- One of a pair of strips by which a climbing robot hangs on its track's magnetic links.
- Datum: the face away from the wall, at the strip's mid-length and the track's middle line.
- The links' crossbars, 15 wide, slide along this face. The posts under them are 8.7 wide and pass between the pair.
- The links' backs run 6 mm from the datum face, toward the wall. Over a seam a link must be able to rise 4 mm.
- At both ends the hull leans on the links' backs, about 146 mm apart.
- Links enter from either end, sometimes lifted or off line.
- Support: three seats of 16 × 6.6 mm on the datum face, at 0 and ±45 along and 11.7 out; M3 screws come through them.
- Load: up to 59 N anywhere within those 146 mm, either way.
- Wet, constant rubbing; eight a year.

The room settles the thickness: 6 mm to the links' backs, less 4 mm of rise, leaves 2 mm. That is thin for a strip that is loaded up to 28 mm beyond its end screw. At 59 N the section through the screw hole sees 59 × 28 / 4.9 = about 340 MPa. Hard 301 spring steel carries that; soft stainless would bend for good.

The strip is 10.3 mm wide and starts 4.7 mm from the track's middle, so a pair leaves 9.4 mm for the posts. Each end is bent 18 degrees toward the wall and back again, over an 8 mm radius. This makes a skid that stops 0.3 mm short of the links' backs. Beyond it the tip rises by 9 degrees and its inner edge flares by 3 mm, which gathers in links that arrive high or off line.

Both ends are alike, so one laser-cut and bent piece fits every place. Its three M3 holes are tapped, as there is no room for nuts.

The part in CadQuery (millimetres):

```python
"""Lip. x along the track from the strip's mid-length, y from the track's middle, and z toward the wall from the face that the links' crossbars run on. Its ends are alike, so one strip serves on both sides of the track."""

import math
import cadquery as cq

LIP_FLAT = 118
LIP_T = 2
LIP_SLOT = 9.4
LIP_EDGE = 15
LIP_R, LIP_DIP, LIP_SLOPE, LIP_LEAD, LIP_TAIL, LIP_FLARE = 8, 18, 9, 9, 11, 3  # bend radius; angle and length down to the skid; angle, length and flare of the lead-in
LIP_SCREWS = [(x, 11.7) for x in (-45, 0, 45)]


def lip_tail():
    """The corners of a lip's end, from its last bend on."""
    return [(0, LIP_SLOT / 2), (LIP_TAIL, LIP_SLOT / 2 + LIP_FLARE), (LIP_TAIL, LIP_EDGE), (0, LIP_EDGE)]


def bend(centre, radius, angle):
    """The point (x, z) of a bend where the strip slopes by angle; a negative radius lies above the centre."""
    a = math.radians(angle)
    return (centre[0] + radius * math.sin(a), centre[1] - radius * math.cos(a))


dip, lead = math.radians(LIP_DIP), math.radians(LIP_LEAD)
outer = LIP_R + LIP_T
first = (LIP_FLAT / 2, outer)
x, z = bend(first, outer + LIP_R, LIP_DIP)
second = (x + LIP_SLOPE * math.cos(dip), z + LIP_SLOPE * math.sin(dip))
tail = bend(second, -LIP_R, -LIP_LEAD)

lip = (
    cq.Workplane("XZ", origin=(0, LIP_EDGE, 0))
    .moveTo(0, 0)
    .lineTo(LIP_FLAT / 2, 0)
    .threePointArc(bend(first, outer, LIP_DIP / 2), bend(first, outer, LIP_DIP))
    .lineTo(*bend(second, -LIP_R, LIP_DIP))
    .threePointArc(bend(second, -LIP_R, (LIP_DIP - LIP_LEAD) / 2), tail)
    .lineTo(*bend(second, -outer, -LIP_LEAD))
    .threePointArc(bend(second, -outer, (LIP_DIP - LIP_LEAD) / 2), bend(second, -outer, LIP_DIP))
    .lineTo(*bend(first, LIP_R, LIP_DIP))
    .threePointArc(bend(first, LIP_R, LIP_DIP / 2), (LIP_FLAT / 2, LIP_T))
    .lineTo(0, LIP_T)
    .close()
    .extrude(LIP_EDGE - LIP_SLOT / 2)
)

tail_plane = cq.Plane(
    origin=(tail[0], 0, tail[1]),
    xDir=(math.cos(lead), 0, -math.sin(lead)),
    normal=(math.sin(lead), 0, math.cos(lead)),
)
lip = lip.union(cq.Workplane(tail_plane).polyline(lip_tail()).close().extrude(LIP_T))
lip = lip.mirror("YZ", union=True)
lip = lip.cut(cq.Workplane("XY").pushPoints(LIP_SCREWS).circle(3 / 2).extrude(LIP_T))

result = lip
```
